The pump head of a pool robot swivels on its cover. This part goes in from underneath, keeps the head from lifting out, and leads water to the impeller. It turns with the head, and it should go in and out by hand.

Heights are from the pool floor, on the swivel's axis. The head's neck has a bore of 106.2 mm and ends at z 135.6. Inside are three lengths of right-hand thread, 24° each, pitch 4, down to 104 mm across. Its end face has two opposite notches, 0.25 mm deep. The cover's collar surrounds the neck: bore 115, outside 120, lower edge at z 136. The impeller's inlet is a 22 mm hole at z 149.5.

Lifting by the handle puts up to 120 N on one side of the collar's edge. The filter's top is at z 122. It runs wet, without grease. 40,000 a year.

It rubs on the collar, wet and ungreased, so I choose acetal. A flange of 126 mm reaches under the collar's edge, with its top at z 135.6 against the neck's end. That leaves 0.4 mm of axial play for the swivel.

Two turns of coarse thread, 106 mm across, engage the neck's three lengths, about 67 mm in all. Even with all 120 N on one length, its root sees only about 2 MPa in shear, so the short lengths are ample. The thread stands on a ring rather than a solid plug, to keep the walls even. A split mould forms it, with no unscrewing core.

Two nibs of 0.2 mm on the flange click into the neck's notches at the end of the last turn. A hand can undo them, using two ribs about 6 mm deep on the underside. These end at z 127, above the filter. In the middle a 22 mm tube with a rounded mouth runs up to z 149.4, just short of the impeller's inlet.

The model, in CadQuery:

```python
"""Screw plate. Screws into the volute's neck from under the cover, and leads the water to the impeller."""

import math
import cadquery as cq


def tan(degrees):
    return math.tan(math.radians(degrees))


WALL = 2.5
DRAFT = 1
ROOT_R, RIB_ROOT_R = WALL / 2, WALL / 4  # inside corners between walls, and at ribs or beside a piece that lies close
COLLAR_FOOT_Z = 136
VOLUTE_Z = 149.5
INLET_D = 22
NECK_R, NECK_Z = 55.4, COLLAR_FOOT_Z - 0.4
THREAD_D, THREAD_PITCH, THREAD_DEEP, THREAD_TURNS, THREAD_Z = 106, 4, 1.4, 2, NECK_Z + 2
SCREW_PLATE_R, SCREW_PLATE_TOP_Z, NIB_H = 63, 148, 0.2


def rim(z, *radii):
    """Picks the circular edges of the given radii at height z."""
    return lambda e: (
        e.geomType() == "CIRCLE"
        and abs(e.Center().z - z) < 0.01
        and any(abs(e.radius() - radius) < 0.01 for radius in radii)
    )


def ends(shape):
    return shape.union(shape.rotate((0, 0, 0), (0, 0, 1), 180))


def thread(root, z, start, arc):
    """A length of right-hand thread on a shank."""
    flank = [(root - 0.5, 1.3), (root, 1.3), (root + THREAD_DEEP, 0.4)]
    section = flank + [(x, -dz) for x, dz in reversed(flank)]
    helix = cq.Wire.makeHelix(THREAD_PITCH, THREAD_PITCH * arc / 360, root)
    ridge = cq.Workplane("XZ").polyline(section).close().sweep(helix, isFrenet=True)
    return ridge.val().moved(cq.Location((0, 0, z), (0, 0, 1), start))


def locking_nibs():
    """On the screw plate's flange. They click into the end of the neck when the plate is home."""
    start = THREAD_D / 2 - 2
    return ends(
        cq.Workplane("YZ")
        .workplane(offset=start)
        .polyline([(1.6, NECK_Z - 0.3), (0.3, NECK_Z + NIB_H), (-0.3, NECK_Z + NIB_H), (-1.6, NECK_Z - 0.3)])
        .close()
        .extrude(NECK_R + 0.5 - start)
    )


r, foot, eye, top = THREAD_D / 2 - THREAD_DEEP - 0.05, NECK_Z - WALL, INLET_D / 2, VOLUTE_Z - 0.1

plate = (
    cq.Workplane("XZ")
    .polyline([
        (eye + 0.3, foot), (SCREW_PLATE_R, foot), (SCREW_PLATE_R, NECK_Z), (r, NECK_Z),
        (r, SCREW_PLATE_TOP_Z - 0.5), (r - 0.5, SCREW_PLATE_TOP_Z), (r - 2.3, SCREW_PLATE_TOP_Z),
        (r - 2.6, NECK_Z), (eye + 2.6, NECK_Z), (eye + 2, top), (eye, top),
    ])
    .close()
    .revolve(360, (0, 0, 0), (0, 1, 0))
)
plate = plate.edges().filter(rim(foot, eye + 0.3)).fillet(2)
plate = plate.edges().filter(rim(NECK_Z, r - 2.6, eye + 2.6)).fillet(ROOT_R)
plate = plate.edges().filter(rim(NECK_Z, r)).fillet(RIB_ROOT_R)

# finger grips
grip_l, grip_w, grip_h = r - 3 - (eye + 8), 2, 6.5
narrowing = 2 * grip_h * tan(DRAFT)
grip = (
    cq.Workplane("XY", origin=(eye + 8 + grip_l / 2, 0, foot - 6))
    .rect(grip_l - narrowing, grip_w - narrowing)
    .workplane(offset=grip_h)
    .rect(grip_l, grip_w)
    .loft(ruled=True)
)
plate = plate.union(ends(grip))
plate = plate.edges(
    cq.selectors.BoxSelector((-r, -2, foot - 0.1), (r, 2, foot + 0.1), boundingbox=True)
).fillet(RIB_ROOT_R)

threads = [
    thread(r + 0.05, THREAD_Z + THREAD_PITCH * start / 360, start, 180)
    for start in range(10, 360 * THREAD_TURNS, 180)
]
plate = plate.union(cq.Workplane("XY").newObject(threads))
plate = plate.union(locking_nibs())

result = plate
```
